Job: hold three bundles of nylon bristles on the spinning side brush of a robot vacuum, evenly spaced, and fasten them to the drive.

The drive ends in a shoulder, which is the datum, and a 5 mm square, its corners rounded by 0.6 mm, that stands 4.5 mm out of it toward the floor. The square has a pilot hole for a 2.2 mm screw with a 4.2 mm head, 1.8 mm high. The brush sits in a dish in the underside: 20 mm in radius at 1.8 mm behind the datum, widening to 29 mm at 9 mm in front of it. The floor is 19 mm in front.

The bundles are 3.1 mm thick and 72 mm long, and must slope down so that their tips sweep the floor 80 mm from the axis. The drive gives 0.1 N·m at most, and one snagged bundle may take it all. Owners replace worn brushes with a screwdriver. Two on each robot, so 120,000 a year plus spares.

If one bundle snags at its tip, 0.1 N·m means 1.25 N at 80 mm. The bundles therefore sit deep, in tubes that grow out of a 24 mm hub. Each tube is 5.6 mm thick round a 3.2 mm hole, 10 mm deep. Where it leaves the hub it sees 1.25 × 68 / 15.4 = 5.5 MPa, which ABS carries.

The tubes slope 25° toward the floor. They end 24 mm from the axis and stay clear of the dish. Moulding the slanting holes would take three slides in a small tool, so the hub is moulded solid there and the holes are drilled in a jig. That also keeps them free of draft, which gives the glue an even 0.05 mm all round.

The square socket is 5.2 mm across and 4.6 mm deep, so the hub seats on the shoulder and not on the square's end. The screw's head sinks 1.4 mm into a recess, so only 0.4 mm of it stands out to catch hair. Pockets in the back keep most walls at about 2 to 3 mm. The tubes are the exception: as moulded they are solid, 5.6 mm thick, so they set the cooling time and may sink or hold voids. The drill takes out the middle of most of their length, and at the root, which stays solid, the sum above counts only the ring round a 3.2 mm core.

The model, in CadQuery:

```python
"""Brush hub."""

import cadquery as cq
from math import cos, radians, sin, tan

SMALL_CLEAR = 2.5


def polar(r, angle):
    return r * cos(radians(angle)), r * sin(radians(angle))


SQUARE = 5
SQUARE_L = 4.5
HUB_D = 24
HUB_H = 7.5
HUB_RECESS = (10, 0.7)
BRUSH_ARMS = 3
TUFT_D, TUFT_ROOT, TUFT_RISE, SOCKET_L, SOCKET_DEPTH = 3.2, (10, 3.2), 25, 14, 10
DRILL_POINT = 118


def turned(points):
    """A profile in r and z, revolved about z."""
    return cq.Workplane("XZ").polyline(points).close().revolve(360, (0, 0, 0), (0, 1, 0))


def per_arm(body):
    """The body repeated about z, once for each arm."""
    bodies = body
    for k in range(1, BRUSH_ARMS):
        bodies = bodies.union(body.rotate((0, 0, 0), (0, 0, 1), 360 * k / BRUSH_ARMS))
    return bodies


def socket_place(body):
    """z along the tuft, from the root of its tube; the drilled hole starts further out."""
    return body.rotate((0, 0, 0), (0, 1, 0), 90 - TUFT_RISE).translate((TUFT_ROOT[0], 0, TUFT_ROOT[1]))


def brush_hub_blank():
    r = HUB_D / 2
    body = turned([
        (SMALL_CLEAR / 2, 0),
        (r, 0),
        (r - 0.1, 4.3),
        (r - 2.5, HUB_H - 1.1),
        (r - 6.5, HUB_H),
        (HUB_RECESS[0] / 2, HUB_H),
        (HUB_RECESS[0] / 2, HUB_H - HUB_RECESS[1]),
        (4.8 / 2, HUB_H - HUB_RECESS[1]),
        (4.8 / 2, HUB_H - 1.4),
        (SMALL_CLEAR / 2, HUB_H - 1.4),
    ])
    tube = cq.Workplane("XY").circle((TUFT_D + 2.4) / 2).extrude(SOCKET_L)

    # ring-shaped recess, narrowing upwards on both walls
    depth = HUB_H - 2.6
    lean = depth * tan(radians(2))
    r_in, r_out = (SQUARE + 5) / 2, (HUB_D - 7.6) / 2
    ring = turned([(r_in, 0), (r_out, 0), (r_out - lean, depth), (r_in + lean, depth)])

    # pockets between the arms
    r0, r1 = r - 4.5, r - 1.7
    a0, a1 = 20, 360 / BRUSH_ARMS - 20
    mid = (a0 + a1) / 2
    pocket = (
        cq.Workplane("XY")
        .moveTo(*polar(r0, a0))
        .lineTo(*polar(r1, a0))
        .threePointArc(polar(r1, mid), polar(r1, a1))
        .lineTo(*polar(r0, a1))
        .threePointArc(polar(r0, mid), polar(r0, a0))
        .close()
        .extrude(3, taper=2)
    )

    square = (
        cq.Workplane("XY")
        .rect(SQUARE + 0.2, SQUARE + 0.2)
        .extrude(SQUARE_L + 0.1)
        .edges("|Z")
        .fillet(0.5)
    )
    return body.union(per_arm(socket_place(tube))).cut(ring).cut(per_arm(pocket)).cut(square)


r, floor = TUFT_D / 2, SOCKET_L - SOCKET_DEPTH
socket = turned([(0, floor - r / tan(radians(DRILL_POINT / 2))), (r, floor), (r, SOCKET_L + 1), (0, SOCKET_L + 1)])

result = brush_hub_blank().cut(per_arm(socket_place(socket)))
```
